The heating module of a lab instrument slides out like a drawer. This part is the drawer's front: it carries knob and latch, and lets in cooling air. Datum: middle of the width, at the heat sink's top face; depths are measured down from it.

- It fits against the sink's end, 150 mm wide. The sink's fins run back from there, 12 to 64 mm down. M4 threads at x = ±69, 6 mm down.
- Runners on both sides, 151 mm apart. Air is drawn in between the fins; the drawer's opening ends 66 mm down.
- A 16 mm rubber bumper is glued on at x = 0, 15 mm down. A bolt presses it with an estimated 160 N.
- Knob with a 6 mm long M6 stud at x = -52.5, 41 mm down; pull 25 N.
- Latch lever at x = 52.5, 35 mm down, on a pivot screw with 6 mm of M5 thread. Its 4 mm stop pin is pressed in 11.5 mm away, 45° down toward the middle.
- 400 a year.

Everything here mounts on one flat face, so the part is a plate: aluminium, laser-cut, then drilled, tapped and reamed on the mill. It is anodised, as users handle it.

It is 150 x 64 mm. That covers the sink's end, leaves 0.5 mm to each runner and passes 2 mm above the opening's edge.

The thickness is 6 mm, so the M6 stud and the M5 pivot screw use their full thread without coming out behind. The stop pin gets a reamed 4 mm hole to press into.

Air enters through a 66 x 30 mm window with 6 mm corners, 24 to 54 mm down, in front of the fins. Its top edge lies 1 mm below the bumper, so the rubber has solid plate under all of it. The sink's end stands right behind and takes the bolt's push.

Two 4.5 mm holes near the top corners take the M4 screws.

CAD program (FreeCAD, mm):

```python
"""Module front. y points up; the brief's datum, the heat sink's top face, lies at y = 137. z = 0 is the face against the sink."""

import math
import FreeCAD as App
import Part
from FreeCAD import Vector


def grid(xs, ys):
    return [(x, y) for x in xs for y in ys]


def row(count, pitch, middle=0):
    return [middle + (i - (count - 1) / 2) * pitch for i in range(count)]


def polar(radius, angle, at=(0, 0)):
    return at[0] + radius * math.cos(math.radians(angle)), at[1] + radius * math.sin(math.radians(angle))


SINK_Z = 137
SINK_BASE = 12
FIN_H = 52
FIN_PITCH = 10.5
RUNNER_X = 75.5
FRONT_T, KNOB, LEVER = 6, (-5 * FIN_PITCH, 96), (5 * FIN_PITCH, 102)
LEVER_PIN_R = 11.5
CLEAR = {3: 3.4, 4: 4.5, 5: 5.5, 6: 6.6}
FRONT_HOLES = grid(row(2, 138), [SINK_Z - SINK_BASE / 2])


def pad(size, z0, z1, r, at=(0, 0)):
    """A rectangle with corner radius r, extruded from z0 to z1."""
    corner = Vector(at[0] - size[0] / 2, at[1] - size[1] / 2, z0)
    box = Part.makeBox(size[0], size[1], z1 - z0, corner)
    upright = [e for e in box.Edges if abs(e.CenterOfMass.z - (z0 + z1) / 2) < 1e-6]
    return box.makeFillet(r, upright)


def holes(d, points):
    return [Part.makeCylinder(d / 2, FRONT_T + 2, Vector(x, y, -1)) for x, y in points]


LEVER_PIN = polar(LEVER_PIN_R, 225, LEVER)

front = pad((2 * RUNNER_X - 1, SINK_BASE + FIN_H), 0, FRONT_T, 2, (0, SINK_Z - (SINK_BASE + FIN_H) / 2))
cuts = [pad((66, 30), -1, FRONT_T + 1, 6, (0, 98))]  # air inlet
cuts += holes(CLEAR[4], FRONT_HOLES)
cuts += holes(6, [KNOB])
cuts += holes(5, [LEVER])
cuts += holes(4, [LEVER_PIN])

result = front.cut(cuts)
Part.show(result)
```
